- The lower of two links that carry a robot's fingertip. It keeps the tip from folding back.
- It turns on two parallel pins, 49.13 mm apart. Both are 3.00 mm brass barrels, fixed in forks that are 9.5 mm wide inside.
- Above the rear pin, a rope drum of 9.2 mm radius turns about a centre 13.5 mm away. A flat runs on from its rim toward the rope's end, and at full stroke dips to 4.17 mm from the rear pin's centre.
- Above the front pin, the upper link's round end of 4.2 mm radius turns on a pin of its own in the fingertip. At full stroke it dips to 3.55 mm from the line between this link's two pins. The links must not touch.
- Motion: about 20°, up to three times a second, with little play wanted at the tip.
- Worst load: 35 N of pull, when the fingertip is pressed down on something hard.
- Indoors, in full view.
- Three a year.

35 N is little, so fit matters more than strength. The link is printed in white resin with its pin holes upright. Both holes are then reamed in a jig to 3.06 mm. The brass barrels stand still in their forks and the link runs on them, with 0.06 mm of play and a trace of PTFE grease.

A width of 9 mm leaves 0.25 mm on each side in the forks and gives the pins a long bearing against twist.

The rope drum and the upper link limit the height. At full stroke the drum comes within 4.17 mm of the rear pin's centre, so I round the ends to 3.5 mm and keep 0.67 mm of air there. That still leaves 2 mm of resin round each hole, and the pull makes only about 1 MPa there.

Under the upper link's round end, 3.5 mm is too much. Only 0.05 mm of air is left at full stroke, and the play on the pins can use that up, so the links may rub. Both ends must be rounded to 3 mm instead. That gives 0.55 mm of air and leaves 1.47 mm of resin round each hole, at about 1.3 MPa.

Straight flanks join the two ends. Small lead-ins at the holes help the barrels in.

CAD program (FreeCAD, mm):

```python
"""Middle lower link. The origin is the rope drum's centre, 13.5 above the rear pin; x runs along the pins, and the fingertip lies toward -y."""

import math
import FreeCAD as App
import Part
from FreeCAD import Vector

EAST = Vector(1, 0, 0)
WEST = Vector(-1, 0, 0)
LINK_W = 9
PIN_BORE, PIN_LEAD = 3.06, 0.3  # as a reamer of 3.07 leaves resin: the link runs on the barrel with PTFE grease
KNUCKLE_DROP = 13.5
TIP_PIN = (-1.5, -10)  # the tip's lower pin, from its upper one
PHALANX = (48, 8)  # length, droop at rest


def polar(r, angle):
    return r * math.cos(math.radians(angle)), r * math.sin(math.radians(angle))


def two_discs(a, ra, b, rb, x):
    """Two discs and the straight flanks between them."""
    way = math.degrees(math.atan2(b[1] - a[1], b[0] - a[0]))
    lean = math.degrees(math.acos((ra - rb) / math.dist(a, b)))

    def on(c, r, angle):
        return Vector(x, *c) + Vector(0, *polar(r, way + angle))

    edges = [
        Part.Arc(on(a, ra, lean), on(a, ra, 180), on(a, ra, -lean)).toShape(),
        Part.LineSegment(on(a, ra, -lean), on(b, rb, -lean)).toShape(),
        Part.Arc(on(b, rb, -lean), on(b, rb, 0), on(b, rb, lean)).toShape(),
        Part.LineSegment(on(b, rb, lean), on(a, ra, lean)).toShape(),
    ]
    return Part.Face(Part.Wire(edges))


def middle_joint():
    length, droop = PHALANX
    return polar(length, 180 + droop)


def lower_joint():
    return tuple(a + b for a, b in zip(middle_joint(), TIP_PIN))


def cut_eyes(shape, points, wide):
    """The pins' holes, with a lead-in at both ends."""
    r = PIN_BORE / 2
    cutters = []
    for p in points:
        cutters.append(Part.makeCylinder(r, wide, Vector(-wide / 2, *p), EAST))
        for way in (WEST, EAST):
            base = Vector(0, *p) + way * (wide / 2 - PIN_LEAD)
            cutters.append(Part.makeCone(r, r + PIN_LEAD, PIN_LEAD, base, way))
    for cutter in cutters:
        shape = shape.cut(cutter)
    return shape


ends = [(0, -KNUCKLE_DROP), lower_joint()]
link = two_discs(ends[0], 3.5, ends[1], 3.5, -LINK_W / 2).extrude(EAST * LINK_W)
link = link.makeChamfer(0.6, [e for e in link.Edges if abs(e.CenterOfMass.x) > 1])
link = cut_eyes(link, ends, LINK_W)

result = link
Part.show(result)
```
